- Job: close either end of a ball carriage and turn four files of 3 mm balls back into the body. 120,000 a year.
- Datum: x from rail centre, y from carriage underside, z outward from the body's end.
- Balls run at 1.5 m/s between x ±7.25, y 9.9/5.3 and x ±12.91, y 12.19/3.01.
- Inner guides, two: half spools of radius 2.1, 3.8 wide, joined by a bridge 2.4 wide and 1.6 high. Grease must reach each guide's back.
- Rail: 15 wide, top at y 10, grooved for the balls.
- Body: 2 mm holes at x ±7.5, y 17; M2.5 threads at x ±13.3, y 7.6.
- Retainers enter 1.8 mm: tab 7 × 0.8, top at y 11.9; 1 mm pins at x ±6.4, y 2.8. Seal tails (x 8.7 to 10.2, y 0.8 to 1.6) reach z 6.1.
- Front: wiper 21.6 × 12.4, cover plate 1.8 thick, M4 grease fitting at y 15.4.
- Room: below y 19.7, z up to 10.

Balls slide through this part unloaded, and turning one takes only 0.08 N. Acetal is slippery and strong enough, and injection moulding forms all the pockets together.

- The cap holds only the outer half of each turn, open to the body side, so the mould can draw. The passage is 3.3 mm wide.
- A square notch ahead of each turn lifts the ball out of the rail's groove onto a blunt tongue. The cap stays 0.25 mm off the rail.
- Two 2.04 mm pegs press into the body's holes and locate the turns to its bores. Seats for guides, tab and pins are 0.04 mm tight.
- A grease channel 1 mm wide and 0.8 mm deep lies in the hidden face, where the body closes it.
- The front has a rim round the cover plate, about 0.8 mm thick after draft, and is cored out to even the walls.
- Blind side pilots can be drilled open for grease from the side. They need two side cores.

The part in CadQuery (millimetres):

```python
"""End cap."""

from math import cos, radians, sin, tan
import cadquery as cq

RAIL_W, RAIL_H, RAIL_WAIST, RAIL_LAND = 15, 14.3, 9.8, 1.2
RAIL_CHIN = 5.45  # the underside of the rail's head, over the lower retainer's lip
BED_GAP = 4.3
RAIL_TOP = RAIL_H - BED_GAP
RAIL_GAP = 0.25  # between the rail and the caps and retainers
BALL_D = 3
RACE_D = 3.12  # groove radius 0.52 ball diameters
PASSAGE_D = 3.3
MOUTH_D = 3.5
ROW_X, ROW_MID, ROW_RISE = 7.25, 7.6, 2.3
TURN_R, LOOP_TILT, CONTACT = 3.05, 22, 45
SLOT_H = 12
REBATE_X = 10.2
ROOT_R = 0.5
SCREW_X = 13.3
PEG_X = 7.5
PEG_Y = 17
PEG_D = 2
PEG_L = 3
CAP_W, CAP_H, CAP_L, CAP_R, DRAFT = 32.5, 19, 9, 0.4, 0.5
RIM = 0.9
PORT_Y, PORT_THREAD = 15.4, 4
SIDE_PORT_Y, SIDE_PORT_Z, SIDE_PORT_D, SIDE_PILOT_D, SIDE_PILOT_DEPTH = 16.3, 2.4, 2.3, 1.2, 1.8
PLAY = 0.1  # a side, where one moulding sits in another
SCREW_HOLE_D, TONGUE_Z, MOUTH_L = 2.7, 3.5, 1
PRESS, LEAD = 0.04, 0.25  # interference in all, and lead-in, on pegs, pins, tabs and guides
CHANNEL_Y, CHANNEL_W, CHANNEL_DEPTH = 15.2, 1, 0.8
WELL_X, WELL_W, WELL_H, WELL_DEPTH = 12.8, 1.6, 2.8, 3.2
CORE_OUTS = [(7.2, 15.4, 6.6, 3.6, 5), (13.1, 13.6, 2.8, 7.2, 1.8), (13.1, 3.1, 2.8, 3.8, 1.8)]  # x, y, w, h, depth
PLATE_T = 1.8
PLATE_TAB_W = 18.4
PLATE_EAR_H = 6.6
WIPER_W = 21.6
WIPER_H = 12.4
WIPER_R = 1
WIPER_SEAT = 1.1
SPOOL_R = 2.1
SPOOL_L = 3.8
BRIDGE_W = 2.4
BRIDGE_H = 1.6
TAB_L = 2
TAB_T = 0.8
UPPER_TAB_W = 7
PIN_X, PIN_Y, PIN_D = 6.4, 2.8, 1  # keeps the lower retainer on its seat in the body
LOWER_BASE_Y = 0.8
SIDE_SEAL_X = 9.5
FACE_Z = CAP_L - PLATE_T
UPPER_TOP = SLOT_H - PLAY
SPOOL_X = ROW_X + TURN_R * cos(radians(LOOP_TILT))
SPOOL_RISE = ROW_RISE + TURN_R * sin(radians(LOOP_TILT))
LOOPS = [(side, level) for side in (1, -1) for level in (1, -1)]


def pair(x, y):
    return [(x, y), (-x, y)]


def both_sides(right):
    """The corners of a symmetric outline, from those of its right half."""
    return [*right, *[(-x, y) for x, y in reversed(right)]]


def rounded_rect(w, h, r):
    return cq.Sketch().rect(w, h).vertices().fillet(r)


def loop_plane(side, level):
    """The plane of one ball loop: origin between its two straights, x toward the return bore, y along the rail."""
    out = cq.Vector(side * cos(radians(LOOP_TILT)), level * sin(radians(LOOP_TILT)), 0)
    return cq.Plane((side * SPOOL_X, ROW_MID + level * SPOOL_RISE, 0), xDir=out, normal=out.cross(cq.Vector(0, 0, 1)))


def rows(shift=0):
    """The four rows of loaded balls, shifted outward along their lines of contact."""
    return [(side * (ROW_X + shift * cos(radians(CONTACT))), ROW_MID + level * (ROW_RISE + shift * sin(radians(CONTACT)))) for side, level in LOOPS]


RAIL_RACES = rows((RACE_D - BALL_D) / 2)
BORES = [loop_plane(*loop).toWorldCoords((TURN_R, 0)).toTuple()[:2] for loop in LOOPS]
SCREWS = pair(SCREW_X, ROW_MID)
PEGS = pair(PEG_X, PEG_Y)


def rail_section(gap):
    """The rail's outline without its grooves, grown by gap."""
    half, waist = RAIL_W / 2, RAIL_WAIST / 2
    above, below = ROW_MID + RAIL_LAND / 2, ROW_MID - RAIL_LAND / 2
    corners = both_sides([(half, -BED_GAP), (half, 0), (waist, half - waist), (waist, RAIL_CHIN), (half - below + RAIL_CHIN, RAIL_CHIN),
                          (half, below), (half, above), (half - RAIL_TOP + above, RAIL_TOP)])
    return cq.Wire.makePolygon([cq.Vector(x, y, 0) for x, y in corners], close=True).offset2D(gap, "intersection")[0]


def rail_room(gap_0, z_0, gap_1, z_1):
    """A tapered room round the rail."""
    sections = [rail_section(gap).moved(cq.Location((0, 0, z))) for gap, z in ((gap_0, z_0), (gap_1, z_1))]
    room = cq.Workplane(obj=cq.Solid.makeLoft(sections, True))
    for x, y in RAIL_RACES:
        room = room.cut(cq.Solid.makeCone(RACE_D / 2 - gap_0, RACE_D / 2 - gap_1, z_1 - z_0, cq.Vector(x, y, z_0)))
    return room


def guide_blank(side, grow=0):
    """Two half spools and the bridge between them, before the ball tracks are cut."""
    blank = (
        cq.Workplane("XY")
        .pushPoints([(side * SPOOL_X, ROW_MID)])
        .rect(BRIDGE_W + grow, 2 * SPOOL_RISE)
        .extrude(BRIDGE_H)
    )
    for level in (1, -1):
        blank = blank.union(
            cq.Workplane(loop_plane(side, level))
            .moveTo(-SPOOL_R, 0)
            .threePointArc((0, SPOOL_R), (SPOOL_R, 0))
            .close()
            .extrude((SPOOL_L + grow) / 2, both=True)
        )
    return blank


def turn_pockets():
    """The four ball turns and the two guide seats in a cap's hidden face."""
    r = PASSAGE_D / 2
    turn = (
        cq.Workplane("XZ")
        .moveTo(0, -r)
        .lineTo(TURN_R, -r)
        .threePointArc((TURN_R + r, 0), (TURN_R, r))
        .lineTo(0, r)
        .close()
        .revolve(180, (0, 0), (0, 1))
    )
    pockets = guide_blank(1, -PRESS).union(guide_blank(-1, -PRESS))
    for loop in LOOPS:
        pockets = pockets.union(cq.Workplane(obj=turn.val().moved(cq.Location(loop_plane(*loop)))))
    # Cap and guide are flared where a ball comes out of a return bore
    for x, y in BORES:
        pockets = pockets.union(cq.Workplane(obj=cq.Solid.makeCone(MOUTH_D / 2, BALL_D / 2, MOUTH_L, cq.Vector(x, y, 0))))
    return pockets


def hidden_face_hollows():
    """All that opens to a cap's hidden face: turns, scoops, grease channel and the seats for the retainers' tab and pins."""
    face = cq.Workplane("XY")
    # A square notch runs into each turn: its two stout edges close in and lift the ball out of the rail's groove, ahead of the blunt tongue
    notch = (
        cq.Workplane("XY")
        .add(rail_section(RAIL_GAP))
        .toPending()
        .extrude(TONGUE_Z)
        .union(
            cq.Workplane("XY")
            .center(0, (RAIL_TOP + RAIL_CHIN) / 2)
            .rect(RAIL_W + 2 * RAIL_GAP, RAIL_TOP - RAIL_CHIN + 2 * RAIL_GAP)
            .extrude(TONGUE_Z)
        )
    )
    channel = cq.Workplane("XY").center(0, CHANNEL_Y).rect(2 * WELL_X, CHANNEL_W).extrude(CHANNEL_DEPTH)
    branch = CHANNEL_Y - ROW_MID - SPOOL_RISE
    branches = cq.Workplane("XY").pushPoints(pair(SPOOL_X, CHANNEL_Y - branch / 2)).rect(CHANNEL_W, branch).extrude(CHANNEL_DEPTH)
    # over the guide's middle the grease divides evenly between the two turns
    dividers = cq.Workplane("XY").pushPoints(pair(SPOOL_X, ROW_MID)).rect(CHANNEL_W, 2 * SPOOL_RISE).extrude(SPOOL_R + CHANNEL_DEPTH)
    # wells behind the blind side ports
    wells = (
        cq.Workplane("XY")
        .pushPoints(pair(WELL_X, CHANNEL_Y + WELL_W / 2))
        .slot2D(WELL_H, WELL_W, 90)
        .extrude(WELL_DEPTH, taper=DRAFT)
    )
    tab_seat = (
        cq.Workplane("XY")
        .center(0, UPPER_TOP - TAB_T / 2)
        .rect(UPPER_TAB_W - PRESS, TAB_T - PRESS)
        .extrude(TAB_L + PLAY)
    )
    pin_seats = cq.Workplane("XY").pushPoints(pair(PIN_X, PIN_Y)).circle((PIN_D - PRESS) / 2).extrude(TAB_L + PLAY)
    hollows = turn_pockets()
    for hollow in (notch, channel, branches, dividers, wells, tab_seat, pin_seats):
        hollows = hollows.union(hollow)
    return hollows


def seal_slots():
    """The side seals pass under the cap, and the tails that carry them lie in a groove."""
    ledge, roof = SIDE_SEAL_X + PLAY, LOWER_BASE_Y + TAB_T

    def outline(grow):
        return both_sides([(ledge + grow, -TAB_T - grow), (ledge + grow, LOWER_BASE_Y - grow),
                           (REBATE_X + grow, LOWER_BASE_Y - grow), (REBATE_X + grow, roof + grow)])

    return (
        cq.Workplane("XY")
        .polyline(outline(0))
        .close()
        .workplane(offset=FACE_Z)
        .polyline(outline(FACE_Z * tan(radians(DRAFT))))
        .close()
        .loft(ruled=True)
    )


def plate_outline():
    """The plate passes through the cap's rim with a tab at the top and an ear at each screw."""
    half, top = CAP_W / 2 - RIM, CAP_H - RIM
    ear_0, ear_1 = ROW_MID - PLATE_EAR_H / 2, ROW_MID + PLATE_EAR_H / 2
    return both_sides([(half, 0), (half, ear_0), (CAP_W / 2, ear_0), (CAP_W / 2, ear_1), (half, ear_1),
                       (half, top), (PLATE_TAB_W / 2, top), (PLATE_TAB_W / 2, CAP_H)])


port_d = PORT_THREAD

cap = (
    cq.Workplane("XY", origin=(0, CAP_H / 2, 0))
    .placeSketch(rounded_rect(CAP_W, CAP_H, CAP_R))
    .extrude(CAP_L, taper=DRAFT)
)
# the rim is what stays round the seal plate
cap = cap.cut(cq.Workplane("XY", origin=(0, 0, FACE_Z)).polyline(plate_outline()).close().extrude(PLATE_T))
# the wiper's legs run out at the underside, where they meet the side seals
cap = cap.cut(
    cq.Workplane("XY", origin=(0, 0, FACE_Z))
    .placeSketch(rounded_rect(WIPER_W + 2 * PLAY, 2 * (WIPER_H + PLAY), WIPER_R + PLAY))
    .extrude(-WIPER_SEAT)
)
for x, y, w, h, depth in CORE_OUTS:
    cap = cap.cut(
        cq.Workplane("XY", origin=(0, 0, FACE_Z))
        .pushPoints(pair(x, y))
        .placeSketch(rounded_rect(w, h, ROOT_R))
        .extrude(-depth, taper=2 * DRAFT)
    )
# what stays in the rail's grooves forms the tongues
cap = cap.cut(rail_room(RAIL_GAP, TONGUE_Z, RAIL_GAP + CAP_L * tan(radians(DRAFT)), CAP_L))
cap = cap.cut(hidden_face_hollows()).cut(seal_slots())
# the blind, countersunk pilots that are drilled open to grease from the side
for side in (1, -1):
    port_plane = cq.Plane((side * CAP_W / 2, SIDE_PORT_Y, SIDE_PORT_Z), xDir=(0, 1, 0), normal=(side, 0, 0))
    cap = cap.copyWorkplane(cq.Workplane(port_plane)).cskHole(SIDE_PILOT_D, SIDE_PORT_D, 90, SIDE_PILOT_DEPTH)
cap = cap.cut(cq.Workplane("XY").pushPoints(SCREWS).circle(SCREW_HOLE_D / 2).extrude(CAP_L))
cap = cap.cut(cq.Workplane("XY").center(0, PORT_Y).circle(port_d / 2).extrude(CAP_L))
pegs = cq.Workplane("XY").pushPoints(PEGS).circle((PEG_D + PRESS) / 2).extrude(-PEG_L).faces("<Z").edges().chamfer(LEAD)

result = cap.union(pegs)
```
